- Presses a rubber wiper flat against the end of a rail truck, so that the wiper clears slag and dust before the wheels.
- Datum: the rail's top, at the rail's middle.
- The rubber is 90 mm wide and 4 mm thick. It reaches from 0.3 mm below the datum, where it rubs on the rail, to 60 mm above. It has two upright slots for the screws, 12 x 6.6 mm, centred on the truck's threads.
- The truck has two M6 threads, 28 mm either side of the middle and 40 mm up. The screws' heads are 10.5 mm wide.
- The rubber wears and must be lowered from time to time, without taking the screws out.
- Exposed to grit, damp and knocks. Only light clamping loads.
- 240 a year.

Rubber under two screw heads alone would buckle between them, so a stiff strip covers its whole 90 mm width.

The strip starts 6 mm above the rail. That leaves the rubber a free lip that can bend over grit, and keeps metal off the rail. It ends level with the rubber at 60 mm, so it is 54 mm high.

Two upright slots, 12 x 6.6 mm, let plate and wiper move 3 mm up or down once the screws are loosened. The 10.5 mm heads still cover the slots' width.

Aluminium 5052 doesn't rust where grit scratches it, so it needs no paint. At 3 mm it is stiff enough to spread the clamping. It is laser-cut, then tumbled to take off the sharp edges.

The part in build123d (millimetres):

```python
"""Wiper plate."""

from build123d import *

CLEAR = {3: 3.4, 4: 4.5, 5: 5.5, 6: 6.6, 8: 9, 10: 11, 12: 13.5, 16: 17.5}  # clearance holes
WIPER = (90, 60, 4)
WIPER_PLATE_T = 3
WIPER_HOLES = 56
WIPER_SCREW_Z = 40


def both(half):
    return (-half, half)


WIPER_SCREWS = [(x, WIPER_SCREW_Z) for x in both(WIPER_HOLES / 2)]
low = 6
t = WIPER_PLATE_T

with BuildPart() as plate:
    with BuildSketch(Plane.XZ):
        with Locations((0, low)):
            RectangleRounded(WIPER[0], WIPER[1] - low, 3, align=(Align.CENTER, Align.MIN))
        with Locations(*WIPER_SCREWS):
            SlotOverall(12, CLEAR[6], rotation=90, mode=Mode.SUBTRACT)
    extrude(amount=-t)

result = plate.part
```
